A toy servo motor shows a round drive face on each side, to which pupils pin wheels and beams. Measured outward from the motor's mid-plane, its core ends in a square from 4.9 to 11.9 mm, 6.8 mm wide at the inner end and drafted 0.6 degrees a side to 6.65 mm at the outer; the housing is an ABS wall with a 22.8 mm bore from 4.9 to 7.8 mm, in which this part must turn and carry the hub. On one side the housing rises beside the drive face to 11.8 mm, starting 12.4 mm from the axis. The drive face has to lie at 11.9 mm and take four friction pins on a circle of 8 mm radius, 90 degrees apart. Their joint plane is at 12 mm, with a 4.8 mm shank, a 5.9 mm collar reaching 0.8 mm inward, and a 5.6 mm snap lip 7.1 to 7.9 mm inward. Peak torque is 0.4 N m, the side load about 20 N and the speed 140 rpm. Each motor has two such faces, and 200,000 are needed a year.

The pins decide the depth. Their lips open 7.1 mm behind the joint plane, so the part must end there, at 4.9 mm from the mid-plane. That is inside the housing's bore, so the inner half becomes a drum of 22.6 mm that also serves as the bearing, with 0.2 mm of play. Over 2.9 mm of length, 20 N presses with only 0.3 MPa.

Acetal runs dry on ABS and is springy enough for a press fit. The square hole is 6.74 mm at its inner end and narrows with the core, so that it is 0.06 mm tight all along, and drives over 7 mm of length. At peak torque each of the four pins carries 0.4 / 0.008 / 4 = 12.5 N.

Outside the housing the disc widens to 24 mm, which covers the bore and its gap, and stays nearly 0.4 mm clear of the housing's raised side. Four blind pockets between the pin holes take out thick plastic. The part is injection moulded and parted at the step between face and drum.

The part in OpenSCAD (millimetres):

```openscad
// Hub disc. The orange face of the hub, pressed onto a square end. Behind it a
// drum runs in the cover, so that its four holes take kit pins to their full
// depth. The origin is on the axis at the step between face and drum, 8 mm
// outward from the motor's mid-plane, and +z points outward.

$fn = 96;
eps = 0.01;

PITCH = 8;
BEAM_T = 7.8;
HOLE_D = 4.9;
CBORE_D = 6.1;
CBORE_H = 0.8;
END_PLAY = (PITCH - BEAM_T) / 2;
DRAFT = 0.6;  // degrees, on the kit's upright walls
SLOPE = tan(DRAFT);

WALL = 1.5;

DISC_D = 24;
DISC_SQUARE = 6.8;
JOURNAL_D = 22.6;
JOURNAL_END = PITCH / 2 + END_PLAY + CBORE_H;  // a kit pin's lip snaps behind it

t = PITCH / 2 - END_PLAY;
foot = JOURNAL_END - PITCH;
half = DISC_SQUARE / 2 - 0.03;

// The kit's pin hole along z, with a counterbore at the outer face.
module pin_hole() {
    floor_z = BEAM_T / 2 - CBORE_H;
    face = PITCH / 2;
    end = foot - eps;
    rotate_extrude()
        polygon([
            [0, end],
            [HOLE_D / 2 - end * SLOPE, end],
            [HOLE_D / 2, 0],
            [HOLE_D / 2 + floor_z * SLOPE, floor_z],
            [CBORE_D / 2, floor_z],
            [CBORE_D / 2 + (face - floor_z) * SLOPE, face],
            [0, face]
        ]);
}

// The core pin of a hole: d across at its tip, and wider by the draft at its root.
module post(d, tip, root) {
    translate([0, 0, tip])
        cylinder(h = root - tip, d1 = d, d2 = d + 2 * (root - tip) * SLOPE);
}

// The square hole through the disc, with draft on its four sides; its size holds at the foot.
module square_hole() {
    h = t - foot + 2 * eps;
    root = half + eps * SLOPE;
    translate([0, 0, foot - eps])
        linear_extrude(height = h, scale = (root - h * SLOPE) / root)
            square(2 * root, center = true);
}

// Face and drum in one turned section.
module body() {
    rotate_extrude()
        polygon([
            [0, foot],
            [JOURNAL_D / 2 - 0.2, foot],
            [JOURNAL_D / 2, foot + 0.3],
            [JOURNAL_D / 2, 0],
            [DISC_D / 2 + t * SLOPE, 0],
            [DISC_D / 2, t],
            [0, t]
        ]);
}

difference() {
    body();
    square_hole();
    for (k = [0:3]) {
        rotate([0, 0, 90 * k])
            translate([PITCH, 0, 0])
                pin_hole();
        rotate([0, 0, 45 + 90 * k])
            translate([PITCH, 0, 0])
                post(3.8, foot + WALL, t + eps);
    }
}
```
